A ring at each end of a ball nut keeps chips of 0.3 mm and up off the balls while the shaft turns through it at up to 2,400 rpm. One design must serve both ends.

- Recess in the nut: 22 mm diameter, 4.3 mm deep, 0.5 mm corner radius.
- Shaft: 16 mm crest; left-hand groove, 5 mm lead, Gothic arch of 1.68 mm radius, 13.57 mm root.
- The ring is wound in along the thread.
- A radial M3 dog-point screw with a locking patch (dog 2 mm across, 1 mm long; screw up to 4.24 mm long) sits 2.4 mm from the nut's end face and keeps the ring from turning. It must end up inside 14 mm radius.
- The groove's centre passes 2.25 mm from the end face: under the screw at one end of the nut, opposite it at the other.
- Drag must stay small. Grease, some damp.
- 40,000 a year.

Low drag rules out a pressed lip, so the ring works by a close gap. PA6 runs well against greased steel, and injection moulding suits 40,000 rings.

The bore is 16.1 mm, 0.05 off the crest, and a rib of the groove's own form fills the groove with the same gap. The rib covers 330 degrees: short of a full turn, it can be freed by the mould's two halves, with side cores for the pockets. The outside is 21.9 mm with slight draft. At 3.9 mm thick the ring has 0.1 mm to spare at the recess floor, so it can be wound until it lines up with the screw. A 0.4 mm chamfer clears the corner radius.

Two opposite pockets, 2.2 mm wide and 1.4 deep, let the same ring key at either end. Their floor lies at 9.55 mm radius, so even the longest screw stops at 13.79. Tightened there, it would push the ring 0.05 mm across the recess and onto the shaft's crest. So it is turned back by a quarter turn, to 13.92 at most, and its locking patch holds it there. A countersink clears the cone behind the dog.

CAD program (CadQuery, mm):

```python
"""Wiper. Built about its middle, where the rib that runs in the shaft's groove crosses +X; its outer face is toward +Z."""

import cadquery as cq
from math import asin, cos, radians, sin, sqrt, tan

SCREW_D, LEAD = 16, 5
TWIST = -360 / LEAD  # degrees that the left-hand groove winds for each mm along the axis
BALL_D, BALL_CIRCLE = 3.175, 16.8
ARCH_R, CONTACT, FLANK = 1.68, 45, 70  # Gothic arch: its radius, where the ball bears, where it runs out straight
BALL_PLAY = 0.002  # to each flank: 0.011 of backlash. Each nut gets it from grade 10 balls in size groups 0.002 apart
ARCH_DR, ARCH_DZ = ((ARCH_R - BALL_D / 2 - BALL_PLAY) * f(radians(CONTACT)) for f in (cos, sin))
NUT_L = 42
RECESS_D = 22
RECESS_L = 4.3
SET_AT = 2.4
WINDOW_AT, WINDOW_ANGLE = 17, 18
DRAFT = 0.5
WIPER_GAP = 0.05  # to the recess, the crest and the groove; damp nylon swells away from the shaft
WIPER_D, WIPER_BORE = RECESS_D - 2 * WIPER_GAP, SCREW_D + 2 * WIPER_GAP
WIPER_T, WIPER_LEAD = 3.9, 0.4
POCKET_D, POCKET_L = 2.2, 1.4  # the set screw's dog keys the ring here without squeezing it
POCKET_SINK = 0.5  # clears the cone behind the dog, so that the screw sinks under the barrel
RIB_ANGLE = 330  # the rib stays under one turn, to leave a two-part mould
WIPER_SPARE = 0.1  # to the recess floor, so that the ring winds in until a pocket lies under the set screw
WIPER_AT = RECESS_L - WIPER_SPARE - WIPER_T / 2


def on_groove(z):
    """The angle from the set screw at which the groove's centre passes z, counted from one end face of the nut.

    It is reckoned from a window in the nut, where balls cross back, half a lead beside the groove.
    """
    return (WINDOW_ANGLE + TWIST * (z - WINDOW_AT - LEAD / 2)) % 360


def arch(radius):
    """The section of the shaft's ball groove."""
    rim, flank = BALL_CIRCLE / 2 + ARCH_DR, radians(FLANK)
    tip = (rim - sqrt(radius**2 - ARCH_DZ**2), 0)
    r, z, mouth = rim - radius * cos(flank), radius * sin(flank) - ARCH_DZ, radius / sin(flank) - ARCH_DZ
    middle = (flank + asin(ARCH_DZ / radius)) / 2
    mid_r, mid_z = rim - radius * cos(middle), radius * sin(middle) - ARCH_DZ
    return (
        cq.Workplane("XZ")
        .moveTo(r, z)
        .threePointArc((mid_r, mid_z), tip)
        .threePointArc((mid_r, -mid_z), (r, -z))
        .lineTo(rim, -mouth)
        .lineTo(rim, mouth)
        .close()
    )


POCKETS = [on_groove(WIPER_AT), -on_groove(NUT_L - WIPER_AT)]  # one for each end of the nut

# The ring, with its draft and its lead-in chamfer
inner_r = WIPER_D / 2 - WIPER_T * tan(radians(DRAFT))
ring = (
    cq.Workplane("XZ")
    .polyline(
        [
            (WIPER_BORE / 2, -WIPER_T / 2),
            (inner_r - WIPER_LEAD, -WIPER_T / 2),
            (inner_r + WIPER_LEAD * tan(radians(DRAFT)), -WIPER_T / 2 + WIPER_LEAD),
            (WIPER_D / 2, WIPER_T / 2),
            (WIPER_BORE / 2, WIPER_T / 2),
        ]
    )
    .close()
    .revolve(360, (0, 0, 0), (0, 1, 0))
)

# The rib, swept along the thread
path = cq.Wire.makeHelix(LEAD, LEAD * RIB_ANGLE / 360, BALL_CIRCLE / 2, lefthand=True)
rib = (
    arch(ARCH_R - WIPER_GAP)
    .sweep(path, isFrenet=True)
    .rotate((0, 0, 0), (0, 0, 1), RIB_ANGLE / 2)
    .translate((0, 0, RIB_ANGLE / 2 / TWIST))
)
wiper = ring.union(rib).intersect(cq.Workplane("XY").box(2 * WIPER_D, 2 * WIPER_D, WIPER_T))

# The pockets for the set screw
pocket = (
    cq.Workplane("XY", origin=(WIPER_D / 2 - POCKET_L, 0, WIPER_AT - SET_AT))
    .polyline(
        [
            (0, 0),
            (0, POCKET_D / 2),
            (POCKET_L - POCKET_SINK, POCKET_D / 2),
            (POCKET_L, POCKET_D / 2 + POCKET_SINK),
            (2 * POCKET_L, POCKET_D / 2 + POCKET_SINK),
            (2 * POCKET_L, 0),
        ]
    )
    .close()
    .revolve(360, (0, 0, 0), (1, 0, 0))
)
for angle in POCKETS:
    wiper = wiper.cut(pocket.rotate((0, 0, 0), (0, 0, 1), angle))

result = wiper
```
